- Carries a machine's electrics, which are wired on the bench and then put into the cabinet as a unit.
- It has to go in through a doorway 516 wide and 740 high, and rests on four M6 standoffs at the corners of a rectangle 470 x 696.
- To be mounted, width x height in mm: 48 V supply 178 x 278; controller 200 x 260; servo drive 70 x 170; two contactors 55 x 110; two 200 W braking resistors 40 x 165; one resistor 40 x 100. Each has lugs for M4 above and below.
- Also a 450 mm top-hat rail with units up to 124 high, and three cable ducts 40 wide and up to 500 long.
- Together 15 kg. The resistors need somewhere to put their heat.
- Behind the plate there are only 18.5 mm, with no access once it is in.
- Yearly need: 300.

The doorway sets the size: 500 x 726 mm passes with 8 mm to spare on each side and 7 above and below, and still holds everything in three rows with ducts between.

With no access behind, nuts are out. Units, rail and ducts are screwed into threads in the plate, 34 M4 in all, so it must be thick enough to tap: 4.76 mm gives almost seven turns. In steel that would weigh 14 kg; in aluminium 5052 it is 4.6, or almost 20 with the 15 kg on it. Two people lift it in: its seat lies 380 mm behind the doorway, and at arm's length about 15 kg is the most for one. Aluminium also spreads the heat of the braking resistors, whose cases lie flat on it.

The outline, with 5 mm corners, and the four 6.6 mm mounting holes, 15 mm in from the edges, are laser-cut. The M4 holes are drilled and tapped in a jig. It stays flat, without bends, so that it slides in easily.

The model, in CadQuery:

```python
"""Backplate."""

import cadquery as cq

BACKPLATE_T = 4.76
BACKPLATE_Y = (162, 662)
BACKPLATE_Z = (172, 898)
PLATE_DUCTS = {"Lower duct": (406, 500, False, 425, 80), "Upper duct": (410, 738, False, 500, 80), "Plate riser": (640, 504, True, 425, 80)}
CLEARANCE = {3: 3.4, 4: 4.5, 5: 5.5, 6: 6.6, 8: 9, 10: 11, 12: 13.5}


def grid(xs, ys):
    return [(x, y) for x in xs for y in ys]


def both(v):
    return (-v, v)


def span(ends):
    return sum(ends) / 2, ends[1] - ends[0]


BACKPLATE_POINTS = grid((BACKPLATE_Y[0] + 15, BACKPLATE_Y[1] - 15), (BACKPLATE_Z[0] + 15, BACKPLATE_Z[1] - 15))


def duct_screws(name):
    """Along a duct, from its middle."""
    return (0, *both(PLATE_DUCTS[name][3] / 2 - 30))


def duct_points(*names):
    """Where the screws or studs of these ducts stand on their wall."""
    return [(u, v + s) if upright else (u + s, v) for name in names for u, v, upright, *_ in [PLATE_DUCTS[name]] for s in duct_screws(name)]


EAR = 12


def ear_points(w, h):
    return grid(both(w / 2 - 10) if w > 60 else (0,), both(h / 2 + EAR / 2))


PANEL_UNITS = {"48 V supply": (285, 327, 178, 278, 64), "Arm controller": (505, 336, 200, 260, 110), "Lift drive": (575, 619, 70, 170, 170), "Braking resistor": (500, 619, 40, 165, 22),
               "First contactor": (330, 619, 55, 110, 100), "Second contactor": (410, 619, 55, 110, 100), "Precharge resistor": (250, 619, 40, 100, 22), "Chopper resistor": (200, 619, 40, 165, 22)}
DIN_Z, DIN_Y = 832, (195, 645)
DIN_SCREWS_Y = (DIN_Y[0] + 14, span(DIN_Y)[0], DIN_Y[1] - 14)
BACKPLATE_MIDDLE = (span(BACKPLATE_Y)[0], span(BACKPLATE_Z)[0])
BACKPLATE_HOLES = [(u - BACKPLATE_MIDDLE[0], v - BACKPLATE_MIDDLE[1])
                   for u, v in [(y + a, z + b) for y, z, w, h, _ in PANEL_UNITS.values() for a, b in ear_points(w, h)] + [(y, DIN_Z) for y in DIN_SCREWS_Y] + duct_points(*PLATE_DUCTS)]
TAP = 4  # M4, threaded right through the plate
w = span(BACKPLATE_Y)[1]
h = span(BACKPLATE_Z)[1]
t = BACKPLATE_T
r = 5
cuts = [(y - BACKPLATE_MIDDLE[0], z - BACKPLATE_MIDDLE[1]) for y, z in BACKPLATE_POINTS]

result = (
    cq.Workplane("XY")
    .box(w, h, t, centered=(True, True, False))
    .edges("|Z")
    .fillet(r)
    .faces(">Z")
    .workplane(origin=(0, 0, t))
    .pushPoints(cuts)
    .hole(CLEARANCE[6])
    .faces(">Z")
    .workplane(origin=(0, 0, t))
    .pushPoints(BACKPLATE_HOLES)
    .hole(TAP)
)
```
